This body joins a pump's outlet to the gun's hose and holds the valve that sends water back when the gun shuts. Origin: where the inlet's axis meets the valve's; x toward the hose, y toward the knob.
- Pump: R3/8 nipple, entering 10 mm at x = −30.
- Hose fitting: M18 × 1.5, 15 mm long, face at x = 40, O-ring under its head. Ahead of it, a check poppet with an 11.1 mm hexagon closes a 6 mm hole at x = 11.
- Valve cartridge: M22 × 1.5, face at y = 35, O-ring under its head; 16.95 mm nose below y = 23.6, with an O-ring at y = 14 that keeps hose pressure from the pump's side. Pressure from behind the check poppet must reach it at y = 21.
- Valve seat: 13.8 mm, with an O-ring round an 11.6 mm nose standing at y = −9.5.
- Bypass: R3/8 barb at y = −15, facing z, face at 29; a few bar.
- Elsewhere 290 bar. 8,000 a year.

Four ports at different angles round one barrel would waste most of a solid block, so I have the body hot-forged in brass CW617N, with one parting plane through the barrel's axis. Machining adds the ports.

The cartridge's bore steps down from 20.5 to 17, 14 and 9.5 mm, all cut through one mouth. Water from the pump crosses the 17 mm part to a 45 degree check seat. When the cartridge opens, the water leaves downward to the bypass.

Hose pressure reaches the cartridge through a 2 mm drilling. It runs at 35 degrees from the 20.5 mm bore into the check valve's chamber. The drill enters through the cartridge's own mouth, so no hole needs a plug.

The barrel is 30 mm outside. At the 23 mm mouth for the cartridge's O-ring that leaves 3.5 mm and 29 × (30² + 23²) / (30² − 23²) = 112 MPa of hoop stress. With the water's 29 MPa pressing on the same surface, that counts as √(112² + 112 × 29 + 29²) = 129 MPa by von Mises, against a yield of about 140: it holds, with only 8% in hand.

CAD program (CadQuery, mm):

```python
"""Unloader body."""

from math import cos, radians, sin, tan
import cadquery as cq

M18, M22 = ((d, 1.5) for d in (18, 22))
PIPE_38 = (16.662, 1.337)
NECK = 3
MOUTH_OVER = 1
FORGE_STOCK = 1
LEAD_IN, LEAD_ANGLE = 0.5, 30  # a side, on every bore that a seal enters
OUTLET_TAP = 14
UNLOADER_FRONT = -27
UNLOADER_BACK = 35
UNLOADER_IN = -30
UNLOADER_OUT = 40
BYPASS_Y, BYPASS_TOP, BYPASS_FOOT, BYPASS_BOSS, BYPASS_D = -15, 29, -20, 21, 8
CHAMBER_D, CHAMBER_FLOOR, SEAT_POCKET, SEAT_FLOOR = 17, -4.5, 14, -9.5
SIGNAL_FLOOR, SIGNAL_D, SIGNAL_ANGLE, SIGNAL_L, SIGNAL_RIB = 19, 2, 35, 17, 10  # the drilling that leads the hose's pressure to the cartridge
CHECK_SEAT, CHECK_ORIFICE, CHECK_CONE, CHECK_BORE, CHECK_LIFT = 11, 6, 12.5, 13, 2.5


def turned(outside, origin=(0, 0, 0), z=(0, 0, 1)):
    """A body about z from (diameter, z) corners that rise in z."""
    corners = dict.fromkeys([*outside, (0, outside[-1][1]), (0, outside[0][1])])
    body = cq.Workplane("XZ").polyline([(d / 2, h) for d, h in corners]).close().revolve(360, (0, 0, 0), (0, 1, 0))
    return cq.Workplane(obj=body.val().moved(cq.Location(cq.Plane(origin, None, z))))


def stepped(*steps, top=0, point=True):
    """Corners of a hole that goes down from top in steps (diameter, depth) or (diameter, depth, lead-in), and ends flat or in a drill's point."""
    corners, z = [], top
    for d, depth, *lead in steps:
        entry = [(d, z - lead[0] / tan(radians(LEAD_ANGLE))), (d + 2 * lead[0], z)] if lead else [(d, z)]
        corners, z = [(d, top - depth), *entry, *corners], top - depth
    return [(0, z - point * d / 2 * tan(radians(20))), *corners]


def tap_drill(thread):
    core = thread[0] - thread[1]
    return round(core, 1) if core < 13 else round(core * 2) / 2


def mouth(thread):
    return thread[0] + MOUTH_OVER, NECK, LEAD_IN


CHECK_TAIL = CHECK_SEAT + 11.5
FITTING_L = UNLOADER_OUT - CHECK_TAIL - CHECK_LIFT
SIGNAL_WAY = cq.Vector(sin(radians(SIGNAL_ANGLE)), -cos(radians(SIGNAL_ANGLE)), 0)
SIGNAL = ((tap_drill(M22) / 2, SIGNAL_FLOOR, 0), SIGNAL_WAY * -1)


def unloader_forging(stock=FORGE_STOCK + 0.3):
    # the dies part on the barrel's axis
    back, left, right = UNLOADER_BACK + stock, UNLOADER_IN - stock, UNLOADER_OUT + stock
    barrel = turned([(0, UNLOADER_FRONT - 0.4), (14, UNLOADER_FRONT), (23, BYPASS_Y - 7), (23, BYPASS_Y + 1), (30, CHAMBER_FLOOR - 2), (30, back - 0.3), (0, back + 0.5)], z=(0, 1, 0))
    cross = turned([(0, left - 0.4), (25, left + 0.3), (25, right - 0.3), (0, right + 0.4)], z=(1, 0, 0))
    rib = turned([(SIGNAL_RIB, -SIGNAL_L), (SIGNAL_RIB, 0)], *SIGNAL)
    root = BYPASS_BOSS + 2 * BYPASS_TOP * tan(radians(2.5))
    boss = turned([(BYPASS_BOSS - 3, BYPASS_FOOT), (BYPASS_BOSS - 0.5, BYPASS_FOOT + 1.5), (BYPASS_BOSS, BYPASS_FOOT + 3), (root, 0), (BYPASS_BOSS, BYPASS_TOP + stock)], (0, BYPASS_Y, 0))
    return barrel.union(cross).union(rib).union(boss)


# by the way each port faces: its place, thread, length of thread and the steps of its bore
PORTS = {(0, 1, 0): ((0, UNLOADER_BACK, 0), M22, 13.7, mouth(M22), (tap_drill(M22), UNLOADER_BACK - SIGNAL_FLOOR), (CHAMBER_D, UNLOADER_BACK - CHAMBER_FLOOR, LEAD_IN),
                     (SEAT_POCKET, UNLOADER_BACK - SEAT_FLOOR, LEAD_IN), (BYPASS_D + 1.5, UNLOADER_BACK - BYPASS_Y + 5)),
         (1, 0, 0): ((UNLOADER_OUT, 0, 0), M18, FITTING_L, mouth(M18), (tap_drill(M18), FITTING_L + 2.5), (CHECK_BORE, UNLOADER_OUT - CHECK_SEAT - (CHECK_CONE - CHECK_ORIFICE) / 2), (CHECK_ORIFICE, UNLOADER_OUT - 2)),
         (-1, 0, 0): ((UNLOADER_IN, 0, 0), PIPE_38, OUTLET_TAP, (tap_drill(PIPE_38), OUTLET_TAP + 2.5), (BYPASS_D, -UNLOADER_IN - 2)),
         (0, 0, 1): ((0, BYPASS_Y, BYPASS_TOP), PIPE_38, OUTLET_TAP, (tap_drill(PIPE_38), OUTLET_TAP + 2.5), (BYPASS_D - 1, BYPASS_TOP))}

body = unloader_forging().intersect(
    cq.Workplane("XY")
    .box(UNLOADER_OUT - UNLOADER_IN, 100, 60, centered=False)
    .translate((UNLOADER_IN, UNLOADER_BACK - 100, BYPASS_TOP - 60))
)
for way, (at, size, length, *steps) in PORTS.items():
    bore = stepped(*sorted([(size[0], length), *steps], reverse=True), point=False)
    body = body.cut(turned(bore, at, way))
body = body.cut(turned([(d, (d - CHECK_ORIFICE) / 2) for d in (CHECK_ORIFICE - 1, CHECK_CONE + 0.2)], (CHECK_SEAT, 0, 0), (1, 0, 0)))  # the check valve's seat
body = body.cut(turned(stepped((SIGNAL_D, SIGNAL_L + 3), top=3), *SIGNAL))

result = body
```
